One pink nose for a plush cat, 20,000 a year. It must stay on when a child pulls at it with 90 N.

Measure from the face's surface at the nose's axis. The fur is flat for 6 mm round that point and falls away gently beyond. Behind the surface come 1.5 mm of fur and 1.5 mm of stiff backing, both with a 5.2 mm hole. Behind the backing sits a toothed push-on washer, 2 mm thick with a 4.16 mm bore, so it fills the space from 3 to 5 mm deep. There is free room for a further 5 mm or so. The stitched line of the mouth starts 6 mm below the axis and should seem to grow out of the nose. A drop of glue between nose and fur keeps the nose upright.

It should look like a cat's nose from a metre away, with no sharp edge. It is wiped now and then.

Pull strength comes first, so nose and stem are one ABS moulding. The stem is 5 mm thick and has a neck of 4.1 mm from 2.6 to 5 mm deep, where the washer sits. Behind it a barb steps out to 5 mm again. With its core hole the neck has 10 mm² of plastic, and 90 N gives 9 MPa. The washer's grip on the barb is to be tested.

A tapered hole of about 2 mm runs up the stem and 1.5 mm into the nose. Without it the solid stem would cool last and could draw a sink mark into the front. The nose round the hole is still solid, up to about 4.6 mm thick, and now cools last itself, so the front can still sink a little. The first mouldings must show whether that is seen from a metre away.

The face is a rounded triangle, about 15.6 mm wide and 11.4 mm high, and rises 4.6 mm in a soft dome. Its lower point reaches 6.4 mm below the axis and covers the start of the mouth's thread. The round stem could turn in its hole, so the point stays there only by the drop of glue. The barb needs two slides in the mould; the back is flat and serves as the parting.

CAD program (CadQuery, mm):

```python
"""Nose."""

import cadquery as cq

STEM = 5
NOSE_STEM = 8
STEM_CORE = 1.8
STEM_NECK = 4.1
BARB_L = 3
LOCK_T = 2


def stem(length):
    """A stem below z = 0, with a barb that the lock washer snaps over."""
    barb = BARB_L - length
    return (
        cq.Workplane("XZ")
        .polyline([(0, 0), (0, -length), (STEM_NECK / 2 - 0.2, -length), (STEM / 2, barb - 0.6), (STEM / 2, barb), (STEM_NECK / 2, barb),
                   (STEM_NECK / 2, barb + LOCK_T + 0.4), (STEM / 2, barb + LOCK_T + 0.8), (STEM / 2, 0)])
        .close()
        .revolve(360, (0, 0), (0, 1))
    )


NOSE_LINE = [(0, 5), (5, 4.8), (7.8, 2.4), (5, -2), (2.3, -5.2), (0, -6.4)]  # one half, from the top down
NOSE_RISE = [(0, 1), (1.6, 0.95), (3.1, 0.8), (4.1, 0.55), (4.6, 0.25)]  # height and size of its sections

line, pin = [*NOSE_LINE, *((-x, y) for x, y in NOSE_LINE[-2:0:-1])], stem(NOSE_STEM)
sections = [
    cq.Workplane("XY", origin=(0, 0, z))
    .spline([(x * size, y * size) for x, y in line], periodic=True, makeWire=True)
    .val()
    for z, size in NOSE_RISE
]
core = cq.Solid.makeCone(STEM_CORE / 2 + 0.15, STEM_CORE / 2, NOSE_STEM + 1.5, pnt=cq.Vector(0, 0, -NOSE_STEM))
nose = cq.Workplane(obj=cq.Solid.makeLoft(sections)).union(pin).cut(cq.Workplane(obj=core))

result = nose
```
